Hold the heater's lead under the base of a mug press, so that a tug on it does not reach the heater. The lead runs in a ribbed plastic conduit of 10.5 mm outside diameter. It is 6 mm thick and lies loose in the conduit's 7.5 mm bore; the plug above the base clamps lead and conduit together. It comes down through a 20 mm hole and runs straight along the flat underside of the base for 115 mm, to the centre of a 24 mm hole, where it goes up again. The edges of the two holes are 89 mm apart.

Take the middle of that run as datum. The base has four M3 threads there, 15 mm to each side of the conduit's line, at 14 and 29 mm toward the 24 mm hole. The bench is 20 mm below the base. The holder must come off when a heater is changed, and the conduit must survive being clamped again. It works indoors, near warm parts. We need 2,000 a year.

A folded hat section does this in one piece, with a cable tie as a stop: its crown holds the conduit up against the base and its two flanges take the screws. It is 1.2 mm DC01 sheet, laser-cut, folded on a press brake and zinc plated.

The depth inside is 10.2 mm, 0.3 mm less than the conduit. Tightening the screws therefore squeezes the ribs a little, which steadies the conduit without crushing it. The squeeze alone does not hold against a tug. The bore is still about 7.2 mm high, so the 6 mm lead stays loose in it, and if the fold and the conduit are each 0.2 mm out, the squeeze on the conduit is gone as well. So once the channel is screwed on, a cable tie 2.5 mm wide is pulled tight round the conduit, its head down, against the channel's end nearer the 24 mm hole, where there is 9.5 mm of room. With a strap 1 mm thick the conduit measures 12.5 mm there and cannot be drawn into the 10.2 mm depth; the plug's clamp keeps the lead from sliding in the conduit. Even a head 5 mm high ends 16.5 mm below the base, 3.5 mm above the bench. The tie goes round the conduit only, so the channel still comes off by its four screws; a new lead gets a new tie. The flanges seat flat on the base, so the squeeze is the same every time the part is refitted. The inside width is 16 mm.

At 72 mm long it fits between the edges of the two holes, which are 89 mm apart. The crown hangs 11.4 mm below the base and leaves 8.6 mm to the bench. Four 3.4 mm holes match the threads, and the flanges are wide enough to keep the screw heads clear of the bends.

The model, in OpenSCAD:

```openscad
// Channel. A hat section that clamps the conduit against the base.

$fn = 96;

SIDES = [-1, 1];  // the two sides of the conduit
CLEAR_M3 = 3.4;  // clearance hole
CONDUIT_D = 10.5;
RUN_GRIP = 0.3;
CHANNEL_L = 72;
CHANNEL_W = 16;
CHANNEL_IN = CONDUIT_D - RUN_GRIP;
CHANNEL_LIP = 13;
CHANNEL_HOLES = [for (s = SIDES, y = [-29, -14]) [s * 15, y]];
SHEET_T = 1.2;
BEND_R = 1.2;
eps = 0.1;

w = CHANNEL_W / 2;
t = SHEET_T;
lip = w + t / 2 + CHANNEL_LIP - 2;  // free edge of the flange

// inside of the bends, then outside
r_in = BEND_R;
r_out = BEND_R + SHEET_T;

// centres of the bends at the web and at the flange
web_bend = [w - r_in, -CHANNEL_IN + r_in];
flange_bend = [w + r_out, -r_out];

// quarter circle about c, from angle a to angle b
function arc(c, r, a, b) =
    let (n = $fn / 4)
    [for (i = [0 : n]) let (q = a + (b - a) * i / n) c + r * [cos(q), sin(q)]];

half = concat(
    arc(web_bend, r_in, -90, 0),
    arc(flange_bend, r_out, 180, 90),
    [[lip, 0], [lip, -t]],
    arc(flange_bend, r_in, 90, 180),
    arc(web_bend, r_out, 0, -90)
);

module section() {
    polygon(concat(
        half,
        [for (i = [len(half) - 1 : -1 : 0]) [-half[i][0], half[i][1]]]
    ));
}

module channel() {
    difference() {
        // a cable tie round the conduit bears on the end at -Y
        rotate([90, 0, 0])
            linear_extrude(height = CHANNEL_L, center = true)
                section();

        for (p = CHANNEL_HOLES)
            translate([p[0], p[1], -t - eps])
                cylinder(d = CLEAR_M3, h = t + 2 * eps);
    }
}

channel();
```
